A robot's elbow turns through 340° at up to 170°/s about a hollow, grease-filled reducer, and a 12 mm cable bundle must pass through the middle without touching the grease. The datum is the floor of the upper arm's hub, which has two M4 threads opposite each other on a 44 mm circle; bolt washers leave 70 mm free between them. From there inward the way is a 30 mm bore, then a reducer bore of 30.4 mm with an O-ring gland (33.1 mm bore, 2 mm cord) 17 to 20 mm down. An oil seal for a 30 mm shaft, 96 to 101 mm down, turns with the elbow. A lip grommet 30 mm across closes the cable's entry. Assembly is by hand from the hub side, with the seal out of sight. Yearly need: 1,500.

The piece stands still while a seal lip rubs round it, so it needs a hard, smooth track at one end and a fixing at the other. I turn it from C45 bar, then induction harden and plunge grind the 20 mm under the seal.

The outside is 29.96 mm, which slides through the 30 mm bore and squeezes the O-ring from 2 to (33.1 − 29.96) / 2 = 1.57 mm. A 25 mm bore leaves a 2.5 mm wall and room for the bundle to twist.

The fitter can't see the seal, so the last 3.4 mm is a 20° cone down to 27.5 mm that opens the lip gently. The full diameter continues 1.6 mm past the seal.

A 54 × 4 mm flange sits on the hub floor with two 4.5 mm holes. That size supports the M4 heads and stays inside the ring of washers.

The model, in CadQuery:

```python
"""J3 (elbow) cable tube. Z runs inward from the flange's outer face, so the hub floor lies at z = 4."""

import math
import cadquery as cq

LEAD_IN = 0.5
PILOT_PLAY = 0.04
SEAL_CONE = 20
CLEAR = {3: 3.4, 4: 4.5, 5: 5.5, 6: 6.6, 8: 9, 10: 11, 12: 13.5, 16: 18}
TUBE_SEAL = (30, 40, 5)  # bore, outside, width
TUBE_PCD = 44

flange, thick = 54, 4
d, length = TUBE_SEAL[0] - PILOT_PLAY, 110
bore, lead = 25, 2.5

# The far end is the track of an oil seal, and a cone that takes lead off the diameter opens the lip.
cone = round(lead / 2 / math.tan(math.radians(SEAL_CONE)), 1)

# (radius, z) corners of the turned outline, with a chamfer on each proud corner
outside = [
    (flange / 2 - LEAD_IN, 0),
    (flange / 2, LEAD_IN),
    (flange / 2, thick - LEAD_IN),
    (flange / 2 - LEAD_IN, thick),
    (d / 2, thick),
    (d / 2, length - cone),
    ((d - lead) / 2, length),
]
inside = [
    (bore / 2 + LEAD_IN, 0),
    (bore / 2, LEAD_IN),
    (bore / 2, length - LEAD_IN),
    (bore / 2 + LEAD_IN, length),
]

tube = (
    cq.Workplane("XZ")
    .polyline(outside + inside[::-1])
    .close()
    .revolve(360, (0, 0, 0), (0, 1, 0))
)

screw_holes = (
    cq.Workplane("XY")
    .polarArray(TUBE_PCD / 2, 0, 360, 2)
    .circle(CLEAR[4] / 2)
    .extrude(thick)
)

result = tube.cut(screw_holes)
```
